- Carries the zero mark of a robot's wrist-bend axis; turns with the reducer it stands on
- Datum: upper face of the reducer's flange, and the reducer's axis
- The flange's free ring lies between the reducer's body, radius 118, and its rim, radius 143
- Twenty M8 screws on a 130.5 mm radius, 18° apart, clamp the flange. Two neighbouring ones may pass through this piece, but must clamp as hard as the rest
- The zeroing pin comes from above on radius 131, midway between those two screws. At rest its tip is 64 mm above the datum, and it must be pushed 2 mm to touch. It is 3 mm thick, with a 90° point 1.5 mm long
- A fixed cheek passes 70 mm above the datum
- Oily, sometimes wet; no load but the screws and the pin's spring
- 800 a year

The pin needs a surface 62 mm above the flange with a small mark drilled in it, and the only way to hold that surface is by two of the flange's own screws. So the piece is a sector of a ring, from radius 119 to 143 and 28° long. It clears the reducer's body by 1 mm and ends flush with the rim.

Screws through the full 62 mm would bring their 8 mm heads right up to the cheek. I sink them in 15 mm counterbores, so the heads bear on a foot only 10 mm thick and each screw grows by just 10 mm. The counterbores leave walls of about 4 mm, and 5 mm at the rim. The solid middle between them carries the mark, 4 mm wide.

The top runs 8 mm under the cheek. C45 flat bar is milled and drilled from above, then blackened. It keeps a crisp edge round the mark.

The mark is a plain 118° cone, 4 mm wide and 1.2 mm deep, that the pin can slide out of. A straight wall of 1.5 mm above the cone would catch the pin: in a mark 2.7 mm deep in all, it would sink in past its point and strike the wall after 0.5 mm, or 0.2° of the axis.

The model, in CadQuery:

```python
"""A5 notch block."""

import math
import cadquery as cq

CLEARANCE = {8: 9}
HEAD = {8: 13}  # ISO 4762


def polar(radius, angle):
    return radius * math.cos(math.radians(angle)), radius * math.sin(math.radians(angle))


def notch(at):
    """The mark that the zeroing pin drops into: a plain 118 degree cone, with no straight wall to catch the pin."""
    d, point = 4, 118
    depth = d / 2 / math.tan(math.radians(point / 2))
    return cq.Workplane(obj=cq.Solid.makeCone(d / 2, 0, depth, cq.Vector(*at), cq.Vector(0, 0, -1)))


inner, outer, half, height, grip = 119, 143, 14, 62, 10
spots = [polar(130.5, angle) for angle in (-9, 9)]

block = (
    cq.Workplane("XY")
    .moveTo(*polar(inner, -half))
    .lineTo(*polar(outer, -half))
    .threePointArc((outer, 0), polar(outer, half))
    .lineTo(*polar(inner, half))
    .threePointArc((inner, 0), polar(inner, -half))
    .close()
    .extrude(height)
    .faces(">Z")
    .workplane(origin=(0, 0, height))
    .pushPoints(spots)
    .cboreHole(CLEARANCE[8], HEAD[8] + 2, height - grip)
)

result = block.cut(notch(((inner + outer) / 2, 0, height)))
```
